This is the fixed base of an open, direct-drive rotor motor on a spraying drone. Heights are from the mount's face, z up.

Below: the mount takes four M5 screws from underneath at (±17.5, ±31.5) and has a 34.9 mm pilot, 2.8 mm high. Inside: two 17 x 35 x 10 bearings with a 14 mm spacer between them, the lower one starting at z = 3. Around them: a stator carrier of 43.05 mm bore, seated at z = 9 and held by four M4 screws on a 55 mm circle. Outside: a spinning steel ring, 119 mm inside and 126 mm outside, whose lower edge is at z = 8. Above: the spinning bell that carries this ring, its underside at z = 40, with a 22 mm boss that reaches down to the upper bearing's inner ring at z = 37.

Three motor leads go down through grommets for 12 mm holes on a 100 mm circle. Lift is 350 N upward, and it reaches the base through the upper bearing's outer ring. Motor torque peaks at 20 N m. Spray gets in and must get out again. 1,200 a year.

Everything here is round and must share one axis, so I turn it from 6061-T6 and only drill and tap the holes on a mill. A central tower of 43 mm carries the stator outside and both bearings inside. Both sit in one bore, cut from below in a single pass, so they can't be out of line. It is 34.97 mm for a press fit, held to ±0.008 mm, and leaves a 4 mm wall.

The bore ends at z = 37 under a 2 mm lip with a 30 mm opening. The upper bearing pushes the lift into this lip: 350 N over π x 35 x 2 = 220 mm² is only 1.6 MPa in shear. The open lower end of the bore drops over the mount's pilot and centres the motor.

Against spray, the rim has a 117 mm step that reaches 1 mm into the spinning ring with 1 mm of radial gap, a simple labyrinth. Twelve 12 mm vents on the 100 mm circle cool the motor, drain it and pass the leads. Outside the 82 mm foot the underside is raised 2 mm.

CAD program (FreeCAD, mm):

```python
"""Motor base. Its step runs inside the flux ring; the vents cool and drain the motor and pass its leads.

Z is up, and the mount's face lies at z = 44 here, not at 0: take 44 off for the brief's heights.
"""

import math
import FreeCAD as App
import Part
from FreeCAD import Vector

EDGE_BREAK = 0.4
MOUNT_TOP = 44
PILOT_TOP = 47
MOTOR_SCREWS = [(x, y) for x in (-17.5, 17.5) for y in (-31.5, 31.5)]
MOTOR_D = 126
RING_BORE = 119
RING_UNDER = 52
BASE_TOP = 53
TOWER_D = 43
TOWER_TOP = 83
BEARING_D = 35
BEARING_W = 10
SPACER_H = 14
BEARING_PRESS = 0.03
BEARING_TOP = PILOT_TOP + 2 * BEARING_W + SPACER_H
STATOR_CIRCLE = 55
VENT_CIRCLE = 100
VENT_D = 12
VENTS = 12


def polar(radius, degrees):
    return radius * math.cos(math.radians(degrees)), radius * math.sin(math.radians(degrees))


def ring_of(diameter, count):
    return [polar(diameter / 2, 360 * k / count) for k in range(count)]


def broken(d, z, facing):
    """The chamfered rim of a turned face that looks up (1) or down (-1), as two corners listed downward."""
    return [(d - 2 * EDGE_BREAK, z), (d, z - facing * EDGE_BREAK)][::facing]


def drill(spots, d, start, end):
    """Round cutters along Z."""
    return [Part.makeCylinder(d / 2, end - start, Vector(x, y, start)) for x, y in spots]


def turned(profile):
    """Revolves corners (diameter, z) about Z."""
    points = [Vector(d / 2, 0, z) for d, z in profile]
    face = Part.Face(Part.makePolygon(points + points[:1]))
    return face.revolve(Vector(0, 0, 0), Vector(0, 0, 1), 360)


BASE_OUTSIDE = [(TOWER_D - 1, TOWER_TOP), (TOWER_D, TOWER_TOP - 0.5), (TOWER_D, BASE_TOP), *broken(RING_BORE - 2, BASE_TOP, 1), (RING_BORE - 2, RING_UNDER - 1.5), *broken(MOTOR_D, RING_UNDER - 1.5, 1)]
BASE_UNDERSIDE = [(MOTOR_D, MOUNT_TOP + 3), (MOTOR_D - 2, MOUNT_TOP + 2), (86, MOUNT_TOP + 2), (82, MOUNT_TOP)]
BASE_BORE = [(BEARING_D + 1, MOUNT_TOP), (BEARING_D - BEARING_PRESS, MOUNT_TOP + 0.5), (BEARING_D - BEARING_PRESS, BEARING_TOP), (30, BEARING_TOP), (30, TOWER_TOP)]

part = turned(BASE_OUTSIDE + BASE_UNDERSIDE + BASE_BORE)
holes = drill(ring_of(VENT_CIRCLE, VENTS), VENT_D, MOUNT_TOP, BASE_TOP)
holes += drill(MOTOR_SCREWS, 5, MOUNT_TOP, BASE_TOP)
holes += drill(ring_of(STATOR_CIRCLE, 4), 4, MOUNT_TOP, BASE_TOP)

result = part.cut(holes)
Part.show(result)
```
